- Covers a window in the side of an underwater crawler's cage from inside. It stops stones of 15 mm and more, and lets the hull flood and drain fast: at least 60 per cent open.
- Datum: the window's lower rear corner. The window is 282 mm long and 184 mm high at the rear. Its top runs level for 169 mm, then slopes down to 96 mm high at the front.
- Behind the sheet, a joint strip ends 10 mm behind the window.
- An opening for a drive lies 18 mm below it.
- The cage's bend begins 16 mm above it, and the front wall is 18 mm ahead.
- It needs a plain rim for joining to the sheet.
- Salt water; 200 a year, left and right.

Hexagonal holes leave even bars between them, so they open more of the sheet than round ones. At 10.2 mm across flats on a 12 mm pitch, the bars are 1.8 mm wide and the pattern is (10.2/12)² = 72 per cent open. The widest way through a hole is 11.8 mm, so a 15 mm stone stays out.

The panel is DC01 sheet, 0.91 mm thick, perforated and parted on a turret punch with a standard hexagonal tool. It needs no die of its own. Bare DC01 rusts in salt water, so the lap gets weld-through zinc primer before welding, and the cage is painted afterwards, inside too.

Its outline follows the window and laps it by 9 mm at the rear and 13 to 14 mm along the other straight edges. That keeps it 1 mm off the joint strip, above the drive's opening and below the bend, so it lies flat. Holes that would come too near the edge are left out, which keeps a plain rim of at least 3.6 mm. A spot weld in this sheet is 4 to 5 mm across, so the welds go where holes are left out and the plain lap is 9 mm or more. Being flat, one panel serves both sides.

The model, in CadQuery:

```python
"""Front side mesh. x runs forward and y up; the window's lower rear corner lies at (298, 316)."""

import math
import cadquery as cq

MESH_T, MESH_MARGIN = 0.91, 9.5
MESH_PITCH, MESH_HOLE = 12, 10.2
MESH_ROW = round(MESH_PITCH * math.sqrt(3) / 2, 1)

corners = [(289, 303), (594, 303), (594, 419), (472, 514), (289, 514)]


def mesh_cells(corners):
    """(column, row) of each hole that keeps a plain margin to the mesh's edge."""
    edges = list(zip(corners, corners[1:] + corners[:1]))

    def fits(x, y):
        crossings = sum((a[1] > y) != (b[1] > y) and x < a[0] + (y - a[1]) * (b[0] - a[0]) / (b[1] - a[1]) for a, b in edges)
        shares = [min(max(((x - a[0]) * (b[0] - a[0]) + (y - a[1]) * (b[1] - a[1])) / math.dist(a, b) ** 2, 0), 1) for a, b in edges]
        gap = min(math.dist((x, y), (a[0] + t * (b[0] - a[0]), a[1] + t * (b[1] - a[1]))) for t, (a, b) in zip(shares, edges))
        return crossings % 2 and gap >= MESH_MARGIN

    columns = range(int(min(x for x, y in corners) / MESH_PITCH) - 1, int(max(x for x, y in corners) / MESH_PITCH) + 1)
    rows = range(int(min(y for x, y in corners) / MESH_ROW) - 1, int(max(y for x, y in corners) / MESH_ROW) + 1)
    return [(i, j) for j in rows for i in columns if fits(*mesh_spot(i, j))]


def mesh_spot(column, row):
    return MESH_PITCH * (column + row % 2 / 2), MESH_ROW * row


cells = [cq.Location((*mesh_spot(*cell), 0), (0, 0, 1), 30) for cell in mesh_cells(corners)]

result = (
    cq.Workplane("XY")
    .polyline(corners)
    .close()
    .pushPoints(cells)
    .polygon(6, MESH_HOLE / math.cos(math.pi / 6))
    .extrude(MESH_T)
)
```
